Please design the housing in which a small rudder's stock turns, 35° each way, where it passes through the bottom of a hull. Sea stands below it, and electronics lie above.

Datum: the underside of a 3 mm stainless flange with a 17.2 mm hole, to which the housing is fixed; z up.
- Stock: 7.94 mm stainless, running right through.
- Two plastic bushes, one in each end: 11.48 mm outside before pressing, 8 mm long, with a rim 15 mm across and 2 mm thick outside the housing.
- Two O-rings, 8 x 2 mm, to keep the water out.
- The rudder blade's top is at z -8.4 and the tiller's underside at z 27.7. The bushes' rims must fit between as well.

The water pushes on the blade with about 5 N, 26 mm below its top. If the blade jams, the tiller is pulled sideways with up to 188 N at z 32, the most at 35°. Sand and salt are constant. 300 pieces a year.

Blade and tiller leave 36.1 mm. Less the two rims and 0.5 mm of play, the tube can be 31.6 mm long, and I use all of it to set the bushes far apart. With their middles 23.6 mm apart, the tiller's 188 N loads the upper one with 188 x 34 / 23.6 = 271 N. On 8 x 8 mm that is 4.2 MPa, which a plastic bush can bear.

It is turned from 316 bar, so that it can be welded to the flange and stands sea water. A 20 mm collar, 6 mm high, stops against the flange's underside and sets the height. Above it the body is 17 mm across and fits the hole.

Both ends are alike: a counterbore 11.4 mm wide and 10.7 mm deep. The bush takes 8 mm of it, and the 2.7 mm behind it forms the O-ring's groove, so no groove has to be cut inside. The ring has 1.73 mm of room for its 2 mm cord, a light squeeze of about 13 % that lets the stock turn easily. Between them the bore is 8.5 mm, clear of the stock.

CAD program (CadQuery, mm):

```python
"""Rudder tube. From the shoulder under the flange; a bush and an O-ring sit in each end"""

import cadquery as cq

PAD_Z = 147
GASKET_GAP = 1.6
PLATE_TOP = PAD_Z - GASKET_GAP
TUBE_D, TUBE_COLLAR_D, TUBE_BELOW, TUBE_TOP, TUBE_BORE = 17, 20, 6, 168, 8.5
GLAND_D = 11.4
GLAND_DEPTH = 10.7
FLANGE_T = 3
FLANGE_Z = PLATE_TOP - FLANGE_T
EDGE = 0.4
TUBE_L = TUBE_TOP - FLANGE_Z

result = (
    cq.Workplane("XY")
    .circle(TUBE_D / 2)
    .extrude(TUBE_L)
    .faces("<Z")
    .workplane()
    .circle(TUBE_COLLAR_D / 2)
    .extrude(TUBE_BELOW)
    .faces(">Z")
    .workplane()
    .cboreHole(TUBE_BORE, GLAND_D, GLAND_DEPTH)
    .faces("<Z")
    .workplane()
    .cboreHole(TUBE_BORE, GLAND_D, GLAND_DEPTH)
    .faces("<Z or >Z")
    .edges()
    .chamfer(EDGE)
)
```
